The nose of this UAV carries the camera and covers the video transmitter. It must come off with a hex key from the front. X is aft from the tip, Y right from the middle, Z up from the wing's chord plane, which lies 28 above the tip.

- It ends at X 81 against a ring, where the body is about 118 wide and 80 deep. The ring has M3 threads at Y ±18, Z -2 and Y ±27, Z -48.
- The camera bracket needs a level seat at Z -12, 38 wide and back to X 45, with M3 screws at X 41, Y ±12. Its lead goes down at X 42.
- Two stub antennas, 12.6 across with 6.4 stems, stand at X 53, Y ±36, Z -9 and lean 33 degrees outward.
- The transmitter, 29 square, hangs on the ring at Z -30 and reaches forward to X 64. It gives off up to 4 W and needs moving air.

It is the first thing to hit the ground in a bad landing. Three a year, plus spares.

A flat deck at Z -12 is cut into the nose as far as X 53, and the full crown rises behind it. The camera then looks out freely, and a seat is left standing under each antenna.

Four screws pass a 2.4 flange at the rear. The key reaches the upper two through 7 mm bores in the step, and the lower two along 7 mm channels open to the underside. All four are driven from the front.

Air enters by a 22 × 8 slot under the chin at X 14, passes the transmitter and leaves through the large opening in the flange.

The shell is carbon-filled PLA, 1.0 thick, and the deck 2. It is printed standing on its flange, so a broken nose is replaced by one print. The deck has 8 mm bosses below for the bracket's threaded inserts. Two shallow curved grooves run along the crown.

CAD program (CadQuery, mm):

```python
"""Nose."""

import math
from functools import cache
import cadquery as cq

POD_WALL = 1.0  # two wide beads, since the pod takes the landing
RIB = 1.2  # ribs and bulkheads
EDGE = 1.0  # trailing edges end three beads thick
GLUE = 0.1  # bond line
INSERT_D, INSERT_L = 4, 4  # M3 heat-set insert
M3_CLEAR = 3.4
FAR = 2000
E205 = {1: (0.159, 0.266, 0.198, 0.167, 0.156), -1: (-0.099, -0.042, -0.063, -0.020, -0.061)}
E205_CREST = {1: 0.32, -1: 0.18}
WRAP, STEPS = 2.7, 16  # a section runs from -WRAP, under the trailing edge, round the nose to WRAP
ROOT_Y, ROOT_LE, ROOT_TE = 156, 285, 525
ROOT_RIB = 2
POD_HALF = ROOT_Y - ROOT_RIB
POD_FRONT = ((0, 0), (20, 0), (80, 54), (69, 117), (76, 219), (72, 270), (138, 282), (POD_HALF, ROOT_LE))  # Bezier poles (Y, X)
POD_BACK = ((0, 673), (16, 673), (10, 623), (43, 566), (76, 540), (117, 533), (POD_HALF, ROOT_TE))
POD_ROWS = (0, 11.5, 20.5, 30.5, 40.5, 49.5, 57.5, 63.5, 68.5, 73, 77.5, 83, 90.5, 100, 111.5, 125, 139.5, POD_HALF)
SPINE = {1: (300, 32), -1: (290, -83)}  # highest and lowest point of the centre section
NOSE_Z, BOOM_Z = -28, 2
BLEND_Y, BLEND_POWER = 80, 2.8  # how the body fades into the wing root
TAIL_CONE = (36, {1: 96, -1: 70})  # width of the swell that carries the collar, and the factors that scale its height above and below
NOSE_END = 81
DECK_END, DECK_Z, DECK_T = 53, -12, 2
NOSE_SCREWS = [(side * y, z) for y, z in ((18, -2), (27, -48)) for side in (1, -1)]  # (Y, Z)
NOSE_FLANGE, KEY_WAY = 2.4, 7  # the key reaches the upper screws by bores in the step, and the lower ones by channels
NOSE_GROOVE, NOSE_GROOVE_W = ((DECK_END, 26.5), (65, 26.5), (NOSE_END, 30)), 6.5  # (X, Y) on an arc from the step to the ring
NOSE_GROOVE_DEPTH = 2
BRACKET_SCREWS = ((41, 12), (41, -12))
ANTENNA_D = 12.6
ANTENNA_LEAN = 33
ANTENNA_AT, ANTENNA_FOOT = (DECK_END, 36, -9), 28.5  # and the inner flank of its seat
VIDEO_Z = -30


def bernstein(weights, t):
    n = len(weights) - 1
    return sum(w * math.comb(n, i) * t**i * (1 - t) ** (n - i) for i, w in enumerate(weights))


def last_where(holds, low, high):
    for _ in range(36):
        middle = (low + high) / 2
        low, high = (middle, high) if holds(middle) else (low, middle)
    return low


def mix(a, b, share):
    return a + (b - a) * share


@cache
def station(poles, y):
    """Where a plan outline crosses y."""
    ys, xs = zip(*poles)
    return bernstein(xs, last_where(lambda t: bernstein(ys, t) < abs(y), 0, 1))


def ordinate(weights, f):
    return math.sqrt(f) * (1 - f) * bernstein(weights, f)


def fraction(k):
    return (1 - math.cos(k)) / (1 - math.cos(WRAP))


def pod_point(y, k):
    """Each section is the wing root's aerofoil blended with the body's side view, by its share of the body."""
    side, share = (1 if k > 0 else -1), math.exp(-((abs(y) / BLEND_Y) ** BLEND_POWER))
    front, back, chord = station(POD_FRONT, y), station(POD_BACK, y), ROOT_TE - ROOT_LE
    x, crest = mix(front, back, fraction(k)), E205_CREST[side]
    height = ordinate(E205[side], crest)
    crest_x, crest_z = mix(ROOT_LE + chord * crest, SPINE[side][0], share), mix(chord * height, SPINE[side][1], share)
    if x < crest_x:
        f = (x - front) / (crest_x - front)
        full = mix(ordinate(E205[side], f * crest) / height, math.sqrt(f * (2 - f)), share)
        return cq.Vector(x, y, mix(NOSE_Z * share, crest_z, full))
    f = min((x - crest_x) / (back - crest_x), 1)
    full = mix(ordinate(E205[side], mix(crest, 1, f)) / height, (1 - f * f) * (1 - 0.5 * f * f), share)
    swell = TAIL_CONE[1][side] * math.exp(-((y / TAIL_CONE[0]) ** 2)) * f**5 * (math.sqrt(1.01 - f) - 0.1)
    return cq.Vector(x, y, mix(BOOM_Z * share + side * EDGE / 2, crest_z, full) + side * swell)


def outward(y, k):
    along = pod_point(y, k + 0.01) - pod_point(y, k - 0.01)
    return along.cross(pod_point(y + 0.1, k) - pod_point(y - 0.1, k)).normalized()


def skin_row(y, wall, flat=True):
    """The section at y, drawn in by a wall."""
    last = last_where(lambda k: (pod_point(y, k) - pod_point(y, -k)).Length > 2 * wall + 1.5, 1.5, WRAP) if wall else WRAP
    points = [pod_point(y, k) - outward(y, k) * wall for k in (last * i / STEPS for i in range(-STEPS, STEPS + 1))]
    if flat:
        points = [cq.Vector(p.x, y, p.z) for p in points]
    spline = cq.Edge.makeSpline(points, parameters=list(range(len(points))))
    return cq.Wire.assembleEdges([spline, cq.Edge.makeLine(points[-1], points[0])])


@cache
def pod_skin(wall=0.0):
    """The solid lofted through the pod's sections; with a wall, the room inside it."""
    rows = tuple(-y for y in POD_ROWS[:0:-1]) + POD_ROWS
    return cq.Workplane(obj=cq.Solid.makeLoft([skin_row(y, wall, y in (rows[0], rows[-1])) for y in rows]))


def on_skin(x, y, side=1):
    """The plane that touches the skin's upper or lower side at (x, y), with its x aft."""
    k = side * last_where(lambda k: pod_point(y, side * k).x < x, 0, WRAP)
    aft = pod_point(y, k + side * 0.01) - pod_point(y, k - side * 0.01)
    return cq.Plane(pod_point(y, k), aft.normalized(), outward(y, k))


def block(xs=(-FAR, FAR), ys=(-FAR, FAR), zs=(-FAR, FAR)):
    (x0, x1), (y0, y1), (z0, z1) = sorted(xs), sorted(ys), sorted(zs)
    return cq.Workplane("XY").box(x1 - x0, y1 - y0, z1 - z0, centered=False).translate((x0, y0, z0))


def front_view(x):
    """Sketches (Y, Z) at x; it extrudes aft."""
    return cq.Workplane("YZ", origin=(x, 0, 0))


def deck_view():
    return cq.Workplane("XY", origin=(0, 0, DECK_Z))


LEAN = math.radians(ANTENNA_LEAN)
ANTENNA = cq.Plane(ANTENNA_AT, (1, 0, 0), (0, math.sin(LEAN), math.cos(LEAN)))


def antenna_rods(d, low, high):
    """A rod on the axis of each antenna, from low to high along it."""
    rod = cq.Workplane(ANTENNA).workplane(offset=low).circle(d / 2).extrude(high - low)
    return rod.mirror("XZ", union=True)


def screw_channels(screws, way, wall=0.0):
    """From each screw up (1) or down (-1) through the skin"""
    width = KEY_WAY + 2 * wall
    return (
        front_view(NOSE_END - NOSE_FLANGE + 2 * wall)
        .pushPoints([(y, z + way * 15) for y, z in screws])
        .slot2D(30 + width, width, 90)
        .extrude(-NOSE_END)
    )


def nose_grooves():
    """Two curved grooves in the crown, whose floors follow the skin."""
    start, middle, end = NOSE_GROOVE
    return (
        deck_view()
        .moveTo(*start)
        .threePointArc(middle, end)
        .offset2D(NOSE_GROOVE_W / 2)
        .extrude(30)
        .mirror("XZ", union=True)
        .cut(pod_skin().translate((0, 0, -NOSE_GROOVE_DEPTH)))
    )


def groove_backs():
    """The crown is thicker under the grooves"""
    ys = NOSE_SCREWS[0][0], NOSE_GROOVE[-1][1] + NOSE_GROOVE_W / 2 + RIB
    return (
        block((DECK_END, NOSE_END), ys, (DECK_Z, 30))
        .mirror("XZ", union=True)
        .cut(pod_skin().translate((0, 0, -NOSE_GROOVE_DEPTH - RIB)))
    )


upper, lower = NOSE_SCREWS[:2], NOSE_SCREWS[2:]

# they lie under the antennas, clear of the grooves' mouths
seats = antenna_rods(ANTENNA_D, -10, 0).cut(block(ys=(-ANTENNA_FOOT, ANTENNA_FOOT)))

room = (
    pod_skin(POD_WALL)
    .intersect(block((4.5, NOSE_END - NOSE_FLANGE)))
    .cut(block((-2, DECK_END + DECK_T), zs=(DECK_Z - DECK_T, FAR)))
    .cut(screw_channels(upper, 1, RIB))
    .cut(screw_channels(lower, -1, RIB))
    .cut(groove_backs())
    .cut(antenna_rods(ANTENNA_D + 3.6, -4, 16))
    .cut(deck_view().pushPoints(BRACKET_SCREWS).circle(8 / 2).extrude(-INSERT_L - 2))
)

deck = block((-2, DECK_END), zs=(DECK_Z, FAR)).cut(seats)

# opening in the flange
flange_view, flange_cut = front_view(NOSE_END + 1), -NOSE_FLANGE - 1.5
opening = (
    front_view(NOSE_END + 1)
    .center(0, VIDEO_Z + 2)
    .rect(40, 42)
    .extrude(flange_cut)
    .edges("|X")
    .fillet(4)
    .union(front_view(NOSE_END + 1).center(0, -23).ellipse(49, 18).extrude(flange_cut))
    .cut(front_view(NOSE_END + 1).pushPoints(upper).circle(KEY_WAY).extrude(flange_cut))
    .union(front_view(NOSE_END + 1).pushPoints(NOSE_SCREWS).circle(M3_CLEAR / 2).extrude(flange_cut))
)

nose = (
    pod_skin()
    .intersect(block((-1, NOSE_END)))
    .cut(room)
    .cut(deck)
    .cut(screw_channels(lower, -1))
    .cut(nose_grooves())
    .cut(front_view(NOSE_END - NOSE_FLANGE).pushPoints(upper).circle(KEY_WAY / 2).extrude(DECK_END - NOSE_END))
    .cut(opening)
    .cut(antenna_rods(ANTENNA_D + 0.4, 0, 30))
    .cut(antenna_rods(2 * (3.2 + GLUE), -10, 0))
    .cut(deck_view().pushPoints(BRACKET_SCREWS).circle(INSERT_D / 2).extrude(-INSERT_L - 3))
    .cut(deck_view().center(BRACKET_SCREWS[0][0] + 1, 0).circle(6 / 2).extrude(-4))  # camera lead
    .cut(cq.Workplane(on_skin(14, 0, -1)).slot2D(22, 8, 90).extrude(5, both=True))  # cooling air enters under the chin
)

result = nose
```
